The lift's chain runs over a tray and needs a cover against fingers and loose leads. Two identical pieces make it, the second turned half round about the vertical; design that piece. It covers the +x side, the rear end and half the top.

Datum: chain plane x 0, midway between the shafts y 0, floor z 0. The shafts cross at y ±250, z 120. On the +x side the front one is bare, 25 mm; the rear one carries a 45 mm hub. Chain and turnbuckles fill x ±6, y ±289 and z 79 to 161. The tray's top is at z 75, with M4 threads at x 18, y 50 and 165. The tray ends at y -188, where the gearbox comes down; the gearbox's case begins at x 17 and spans y -310 to -190.

A turning gearbox hub begins at x 14 round the front shaft, and the deck sinks to z 182. The cover must lift off with the shafts in place. 120 pieces a year.

With a hub turning at x 14 and the chain reaching x 6, the wall has 8 mm to live in. It is 1.5 mm aluminium 5052 with its outside at x 11: 3.5 clear of the chain and 3 of the hub. The sheet is light, folds well and needs no tool of its own.

The top is at z 166, 3.5 over the turnbuckles inside and 16 under the sunken deck. The end wall stands at y 293.

Both shaft openings run out through the lower edge, so the cover lifts straight off. They are 29 and 49 mm wide, 2 mm clear of shaft and hub at the sides and above.

Below, the wall alone leaves them open: 32 mm high under the bare shaft and 22 under the hub. In front of the tray the case also lacks a floor, for 105 mm. A finger or a lead would get to the chain through these gaps, so two things of the same sheet are asked of the tray's designer. Until both are fitted, the cover does not guard the chain.

The first is a pair of tongues, welded upright on the tray in line with the walls, to fill the rear openings. The one under the hub is 47 wide and reaches z 107, the one under the bare shaft is 27 wide and reaches z 110; both are hollowed to 2 mm from what turns above them. The shafts and then the cover come down over them, and they leave no gap over 4.5 mm.

The second is a loose floor for the front, 22 wide and 104 long, its top at z 74. On the -x side it is folded up outside the wall to z 110, and hollowed to 2 mm from the hub. It is put in from below once the cover is down, and held from outside by two M4 x 6 screws, which come out before the cover is lifted. The front opening on the +x side needs no plate, as the gearbox's case stands 6 mm before it.

For these screws the wall has two clinch nuts, at y 200, z 100 and at y 282, z 84, where no chain runs behind them. They stand 2 mm in, and pass the chain with 1.5 to spare as the cover is lifted. The pieces being alike, both have the nuts; only the second uses them.

Two folded ears, 16 wide with 4.5 holes, sit on the tray's threads. The wall itself ends 0.5 above the tray, so the ears seat and not the edge. The two pieces are stitched together along the top and at the ends.

The model, in build123d:

```python
"""Chain hood. One side, one end and half the top of the chain case; two are welded together. The chain runs in x = 0."""

from build123d import *

SIDES = (-1, 1)
CLEAR = {3: 3.4, 4: 4.5, 5: 5.5, 6: 6.6, 8: 9}
LEAD_IN = 0.5
SKIN, BEND_R = 2, 2
BASE_Z, BASE_T = 20, 4
BASE_TOP = BASE_Z + BASE_T
SHAFT_Y = 250
SHAFT_Z = 120
SHAFT_D = 25
SPROCKET_HUB = (45, 25)
HOOD_T, HOOD_HALF, HOOD_END, HOOD_TOP, HOOD_PLAY = 1.5, 11, 293, 166, 2
HOOD_EAR, HOOD_EARS = (25, 16), [(18, 50), (18, 165)]  # out from the chain, width; screws
FLOOR_NUTS, NUT_HOLE = [(200, 100), (282, 84)], 5.4  # clinch nuts M4, clear of the chain's path: on the second piece they hold the front floor
CHAIN_POST = (4, 7, 48, 4)
CHAIN_TRAY_T = 3
HOOD_Z = BASE_TOP + CHAIN_POST[2] + CHAIN_TRAY_T
LOW = (Align.CENTER, Align.CENTER, Align.MIN)


def outline(points):
    """A polygon; a third number rounds that corner."""
    with BuildSketch() as sketch:
        Polygon(*[p[:2] for p in points], align=None)
        for x, y, radius in (p for p in points if len(p) == 3):
            fillet(sketch.vertices().sort_by_distance((x, y, 0))[0], radius)
    face = sketch.sketch.face()
    return face if face.normal_at().Z > 0 else -face


def folded(points, t=SKIN, r=BEND_R):
    """The section of sheet folded square along points; its thickness lies to their left."""
    ways = [(Vector(b) - Vector(a)).normalized() for a, b in zip(points, points[1:])]
    near, far = [], []
    for k, p in enumerate(points):
        a, b = ways[max(k - 1, 0)], ways[min(k, len(ways) - 1)]
        turn = round(a.cross(b).Z)
        across = (a + b) if turn else a
        q = (p[0] - across.Y * t, p[1] + across.X * t)
        near.append((*p, r + t * (turn > 0)) if turn else p)
        far.append((*q, r + t * (turn < 0)) if turn else q)
    return outline(near + far[::-1])


def holes(points, d, depth, plane=Plane.XY):
    """Holes from the plane, along its normal."""
    with Locations([plane * Pos(*p) for p in points]):
        Cylinder(d / 2, depth, align=LOW, mode=Mode.SUBTRACT)


def block(size, at=(0, 0, 0), mode=Mode.ADD):
    with Locations(at):
        Box(*size, align=LOW, mode=mode)


def slot(length, width, at=(0, 0), angle=0):
    with BuildSketch() as sketch:
        with Locations(at):
            SlotOverall(length, width, rotation=angle)
    return sketch.sketch


(reach, wide), t = HOOD_EAR, HOOD_T
relief = 2 * t + 1
foot, eaves, end = HOOD_Z + LEAD_IN, HOOD_TOP - relief, HOOD_END - relief
wall = Plane.YZ.offset(HOOD_HALF - t)
with BuildPart() as part:
    extrude(wall * outline([(-HOOD_END, foot), (end, foot), (end, eaves), (-HOOD_END, eaves)]), t)
    for e, d in zip(SIDES, (SHAFT_D, SPROCKET_HUB[0])):
        width = d + 2 * HOOD_PLAY
        extrude(wall * slot(2 * (SHAFT_Z - HOOD_Z) + width, width, (e * SHAFT_Y, HOOD_Z), 90), t, mode=Mode.SUBTRACT)
    extrude(Plane.XZ * folded([(HOOD_HALF, eaves), (HOOD_HALF, HOOD_TOP), (0, HOOD_TOP)], t, t), end, both=True)
    extrude(Plane.XY.offset(foot) * folded([(HOOD_HALF, end), (HOOD_HALF, HOOD_END), (t - HOOD_HALF, HOOD_END)], t, t), eaves - foot)
    for _, y in HOOD_EARS:
        block((2 * reach, wide + 4, relief), (0, y, HOOD_Z), Mode.SUBTRACT)
        extrude(Plane.XZ.offset(-y) * folded([(HOOD_HALF - t, HOOD_Z + relief), (HOOD_HALF - t, HOOD_Z), (reach, HOOD_Z)], t, t), wide / 2, both=True)
    holes(HOOD_EARS, CLEAR[4], t, Plane.XY.offset(HOOD_Z))
    holes(FLOOR_NUTS, NUT_HOLE, t, wall)

result = part.part
```
